A cargo cart's small electrical units are wired on the bench and go into the chassis as one tray, 200 a year. Datum: the tray's centre, x forward, y left, mm.
- Chassis: M5 threads at (±42, ±180), with spacers that hold the tray 6 above the floor.
- Converter: M4 at (±42, -8). Contactor: M4 at (±42, -75). Main fuse: M4 at (±42, -140). Charge fuse: M4 at (±26, 177).
- Controller board: M3 at (±43, 40) and (±43, 160), its underside clear of the tray.
- Room: 57 behind the centre, 85 in front, 204 to each side.
- The units weigh about 0.5 kg together; the converter gives off some heat.
- Units must be replaceable from above, with no access underneath.

No one can reach under the tray once it is in, so every thread has to belong to the plate. I use 3 mm 5052 sheet, which takes pressed-in fasteners and spreads the converter's heat. The laser cuts it complete, with no bends.

Eight 5.4 mm holes take M4 clinch nuts from below. The nuts stand 2 mm proud, within the 6 mm gap to the floor. Four 4.2 mm holes take standoffs that lift the controller board. Four 5.5 mm holes pass the M5 screws to the chassis.

The plate measures 108 x 380 mm with 8 mm corners. The width leaves 12 mm from the unit holes' centres to the edge and 3 mm to the nearest wall. The length leaves 10 mm beyond the chassis screws. The charge fuse fits between the two screws at its end.

The model, in FreeCAD:

```python
"""Electronics plate."""

import FreeCAD as App
import Part
from FreeCAD import Vector

PLATE = (108, 380, 3)
PLATE_SCREWS = (84, 360)
BOARD_Y = 100
BOARD_SCREWS = (86, 120)
UNIT_Y, UNIT_SCREW_X = (-8, -75, -140), 42  # converter, contactor, fuse holder
CHARGE_FUSE_Y, CHARGE_FUSE_SCREW_X = 177, 26
CLEAR = {3: 3.4, 4: 4.5, 5: 5.5, 6: 6.6, 8: 9}
CLINCH = {4: (5.4, 7.9, 2), 5: (6.4, 8.7, 2), 6: (8.7, 11, 4), 8: (10.5, 12.7, 5.5)}  # hole, body, height
BOTH = (-1, 1)


def grid(size, x=0, y=0):
    """The four corners of a hole pattern."""
    return [(x + i * size[0] / 2, y + j * size[1] / 2) for i in BOTH for j in BOTH]


UNIT_HOLES = [(s * UNIT_SCREW_X, y) for y in UNIT_Y for s in BOTH] + [(s * CHARGE_FUSE_SCREW_X, CHARGE_FUSE_Y) for s in BOTH]


def drilled(shape, thickness, holes, d):
    return shape.cut([Part.makeCylinder(d / 2, thickness + 2, Vector(x, y, -1)) for x, y in holes])


def drilled_plate(length, width, thickness, radius, holes, d):
    plate = Part.makeBox(length, width, thickness, Vector(-length / 2, -width / 2, 0))
    corners = [e for e in plate.Edges if e.BoundBox.ZLength > thickness / 2]
    return drilled(plate.makeFillet(radius, corners), thickness, holes, d)


plate = drilled_plate(*PLATE, 8, grid(PLATE_SCREWS), CLEAR[5])
for d, holes in ((CLINCH[4][0], UNIT_HOLES), (4.2, grid(BOARD_SCREWS, 0, BOARD_Y))):
    plate = drilled(plate, PLATE[2], holes, d)

result = plate
Part.show(result)
```
